A cable compartment's cover may come off only when the cable is earthed. This part links the cover to the earthing crank above it.

Heights are from the crank's axis.

- Crank: rim at -46. When earthed, it shows a notch 13 mm wide, with its floor at -30.
- Guide: two 3 mm ears with 12.5 mm holes, at -109 to -106 and -51 to -48.
- Cover: its 2 mm flange lies at -148 to -146 and has a 9 mm slot. It needs 16.5 mm of lift to come off, and must be stopped by 9 mm if unearthed.
- A shoulder screw (8 x 10 mm, M6) hangs from this part through the slot and is held down by the flange.
- A coil spring, 13 mm inside, stands on the lower ear. With the cover off it must hold this part in the notch.
- A person may then force the crank with 105 N m.
- 400 a year.

Everything here happens along one line, so a plain round bar will do: 12 mm bright C45, sawn to 91.5 mm. It slides in the 12.5 mm ears as bought.

At rest the tip stands 0.5 mm under the crank's rim and the foot 8 mm above the cover's flange. Lift the cover unearthed and it stops after 8.5 mm. Earthed, the bolt goes up into the notch, and the cover reaches its 16.5 mm.

A 4 mm cross pin, 21 mm below the tip, does two jobs. The spring pushes up on it, and after 14.5 mm it meets the upper ear, which leaves the tip 2 mm short of the notch's floor.

Forcing the crank puts about 105 / 0.039 = 2.7 kN on the bolt, 9 mm above the ear: 2,700 x 9 / 170 = 143 MPa in the full bar. The pin's hole is weaker: it then stands just under the ear, lies along the crank's push and leaves a section modulus of about 84 mm³, so up to 2,700 x 9 / 84 = 289 MPa. C45 yields at about 340 MPa even undrawn, so the bolt holds, with modest reserve. The foot is tapped M6 for the shoulder screw.

CAD program (FreeCAD, mm):

```python
"""Interlock bolt. The shoulder screw in its foot stands in the slot of the cover's top flange.

z = 0 at its tip, which rests 46.5 below the crank's axis.
"""

import FreeCAD as App
import Part
from FreeCAD import Vector

FRAME_T = 2
MV_LOWER = 1400
MV_DECK_T = 4
SHELL_FLANGE = 22
SWITCH_Z = MV_LOWER + MV_DECK_T + SHELL_FLANGE
DRIVE_Z = SWITCH_Z - 75
COVER_HIGH = 1240
SHAFTS_X, SHAFTS_APART, RACK_MIDDLE = 130, 190, 130
EARTH_SHAFT = (SHAFTS_X, RACK_MIDDLE - SHAFTS_APART / 2)
TOGGLE_D = 92
TOGGLE_Y = -15
INTERLOCK_AT = (SHAFTS_X, TOGGLE_Y, EARTH_SHAFT[1] - TOGGLE_D / 2 - 1)
INTERLOCK_D = 12
INTERLOCK_HEAD = COVER_HIGH - FRAME_T - 0.5 - DRIVE_Z - INTERLOCK_AT[2]
INTERLOCK_PIN_Z = -21
SHOULDER = 10

foot = INTERLOCK_HEAD + SHOULDER
bolt = Part.makeCylinder(INTERLOCK_D / 2, -foot, Vector(0, 0, foot))
bolt = bolt.cut(Part.makeCylinder(5 / 2, 16, Vector(0, 0, foot)))
bolt = bolt.cut(Part.makeCylinder(6 / 2, 13, Vector(0, 0, foot)))
pin_hole = Part.makeCylinder(
    4 / 2, INTERLOCK_D + 2, Vector(-INTERLOCK_D / 2 - 1, 0, INTERLOCK_PIN_Z), Vector(1, 0, 0)
)
bolt = bolt.cut(pin_hole)

result = bolt.removeSplitter()
Part.show(result)
```
